Two drive pinions, one on each side of a travelling carriage, must turn together. One side has the gearmotor. This shaft carries torque across to the other.

- It lies between two axle ends that face each other on one line, 956 mm apart. Both axles are 35 mm in diameter.
- At each end a bought disc coupling, 90 mm long, joins shaft and axle. Its clamp hubs have a 35 mm bore and grip by friction.
- Shaft and axle ends must not touch when the carriage flexes or warms.
- Torque: 196 Nm at peak, when the brake stops the carriage; it reverses on every trip. Speed: up to 143 rpm.
- Twist between its ends must stay below 1 degree at peak torque, so that the carriage runs straight.
- Sawdust, unheated hall.
- Needed: 12 a year.

Clamp hubs grip a plain shaft, so this one has no keyway, shoulder or thread. It is C45 bright bar, ground 0.05 mm under the 35 mm bore so that the hubs slide on before they are clamped.

The length is 952 mm, which leaves 2 mm to the axle at each end.

Twist decides more than strength. At 196 Nm the shaft turns by 196,000 x 952 / (80,000 x 147,000) = 0.016 rad, or 0.91 degrees, within the limit of 1 degree. The shear stress is only 23 MPa. Since nothing notches the surface, reversing torque is no concern at that level.

Both ends have a 1 mm chamfer to lead into the hubs. With ends alike, the shaft can be fitted either way round. The ground surface stays unpainted, because the hubs need bare metal to grip.

The part in FreeCAD (millimetres):

```python
"""Cross shaft."""

import FreeCAD as App
import Part
from FreeCAD import Vector

UP = Vector(0, 0, 1)

GAUGE = 1600
RAIL_X = GAUGE / 2
AXLE_D = 35
FIT = 0.05
SIDE_W = 120
SIDE_OUT = RAIL_X + SIDE_W / 2
WHEEL_BEARING = (35, 117, 92, 44, 14)
TRAVEL_PINION_W = 60
PINION_X = SIDE_OUT + WHEEL_BEARING[3]
AXLE_END = PINION_X + TRAVEL_PINION_W - 1
DRIVE_AXLE_L = 620
FRONT_AXLE_L = 350

CROSS_SHAFT_L = 2 * AXLE_END - DRIVE_AXLE_L - FRONT_AXLE_L - 4
d = AXLE_D
length = CROSS_SHAFT_L

shaft = Part.makeCylinder((d - FIT) / 2, length, Vector(0, 0, 0), UP)
shaft = shaft.makeChamfer(1, [e for e in shaft.Edges if isinstance(e.Curve, Part.Circle)])

result = shaft
Part.show(result)
```
